Each hull of a small survey boat carries a battery pack low in its bow. This part locates the pack and holds it when the boat hits a pier.

Datum: the hull's floor under the pack's middle, x aft, z up.

- Pack: 140 long, 72 wide, 78 mm high, edges rounded 4 mm, 1.5 kg. It slides in from aft and must come out the same way.
- A bulkhead crosses at x 34 to 37. Its arch is 90 mm wide and 84.8 mm high, and bilge water must pass beside the part.
- A foam block, 104 mm wide, rests on top ahead of the bulkhead.
- A hook-and-loop strap, 20 x 1.5 mm, goes round the pack's rear end and pulls it forward. It is closed by hand from aft of the bulkhead.
- A pier stops the boat at 5 g, so the pack pushes forward with 75 N.
- The floor is ASA and may be wet.
- 200 a year.

The pack must slide in from one end only, so the part is an open channel with a stop at the front. I cut it from 3 mm ASA sheet and bend it hot, with no mould to pay for. ASA also bonds well to the ASA floor.

The room inside is 75.2 x 79.5 mm, which leaves 1.6 mm at each side of the pack. The walls turn in at the top as two lips with a 48 mm gap. Each lip covers 12 mm of the pack and carries the foam. Outside, the channel is 81.2 mm wide, so over 4 mm stays free for water at each side of the arch.

The lips end at x 32, ahead of the bulkhead, and the walls aft of there are cut down to 75 mm above the tray's floor. With its lips, the channel is 85.5 mm high, too much for the arch's 84.8 mm. Even with lips 1 mm lower, 84.5 mm would leave 0.3 mm for the glue, the sheet's tolerance and the bends, and hot bends alone can be 0.5 mm out. As it is, the pack's top is the highest thing under the arch, with over 3 mm free, and the lips, 96 mm long, hold the pack and carry the foam.

The lips are 79.5 mm above the tray's floor. That leaves 1.5 mm over the pack, or 1 mm with the bends 0.5 mm out. At 78.5 mm they would leave 0.5 mm, which the bends alone can use up, and then the pack jams. Ahead of the bulkhead the arch doesn't limit them.

The front stop is 50 mm wide and 30 mm high. If the pack pushes at its top edge, 75 N x 30 mm / (50 x 3² / 6) = 30 MPa, below ASA's yield of about 45 MPa.

A slot of 4 x 22 mm in each wall takes the strap. It starts at x 46, clear of the bulkhead.

The model, in FreeCAD:

```python
"""Battery tray. Bent hot to a channel with two lips and a front stop; the pack slides in from aft.
The origin is on the tray's own floor under the pack's middle: 3 mm of sheet and the glue above the hull's floor."""

import math

import FreeCAD as App
import Part
from FreeCAD import Vector

PACK_L = 140
PACK_W = 72
PACK_H = 78
STRAP_W = 20
CRADLE_T, CRADLE_L, CRADLE_PLAY, CRADLE_LIP, CRADLE_STOP, CRADLE_SLOT = 3, 128, (1.6, 1.5), 24, (50, 30), (46, 50)
CRADLE_REAR = (32, 75)  # where the lips end, ahead of the bulkhead, and the walls' height aft of there
CRADLE_ROOM = (PACK_W + 2 * CRADLE_PLAY[0], PACK_H + CRADLE_PLAY[1])

t, (width, height), (stop_w, stop_h) = CRADLE_T, CRADLE_ROOM, CRADLE_STOP


def rounded_bar(w, h, z, radius):
    """A bar along x, as long as the tray, with its four long edges rounded."""
    bar = Part.makeBox(CRADLE_L, w, h, Vector(-CRADLE_L / 2, -w / 2, z))
    return bar.makeFillet(radius, [e for e in bar.Edges if e.BoundBox.XLength > CRADLE_L / 2])


channel = rounded_bar(width + 2 * t, height + 2 * t, -t, 2 * t).cut(rounded_bar(width, height, 0, t))
channel = channel.cut(
    Part.makeBox(CRADLE_L, 2 * CRADLE_LIP, 4 * t, Vector(-CRADLE_L / 2, -CRADLE_LIP, height - 2 * t))
)

front = -PACK_L / 2
bend_x, bend_z = front + t, t
diagonal = math.sqrt(0.5)


def point(x, z):
    return Vector(x, -stop_w / 2, z)


def bend(start, radius, end):
    middle = point(bend_x - radius * diagonal, bend_z - radius * diagonal)
    return Part.Arc(start, middle, end).toShape()


outer_low, outer_high = point(bend_x, -t), point(front - t, t)
inner_high, inner_low = point(front, t), point(bend_x, 0)
profile = Part.Wire([
    Part.LineSegment(point(0, -t), outer_low).toShape(),
    bend(outer_low, 2 * t, outer_high),
    Part.LineSegment(outer_high, point(front - t, stop_h)).toShape(),
    Part.LineSegment(point(front - t, stop_h), point(front, stop_h)).toShape(),
    Part.LineSegment(point(front, stop_h), inner_high).toShape(),
    bend(inner_high, t, inner_low),
    Part.LineSegment(inner_low, point(0, 0)).toShape(),
    Part.LineSegment(point(0, 0), point(0, -t)).toShape(),
])
stop = Part.Face(profile).extrude(Vector(0, stop_w, 0))
tray = channel.fuse(stop).removeSplitter()

tray = tray.cut(
    Part.makeBox(
        CRADLE_SLOT[1] - CRADLE_SLOT[0], 2 * PACK_W, STRAP_W + 2,
        Vector(CRADLE_SLOT[0], -PACK_W, PACK_H / 2 - (STRAP_W + 2) / 2),
    )
)
# room under the bulkhead's arch
tray = tray.cut(Part.makeBox(CRADLE_L, 2 * PACK_W, PACK_H, Vector(CRADLE_REAR[0], -PACK_W, CRADLE_REAR[1])))

result = tray.removeSplitter()
Part.show(result)
```
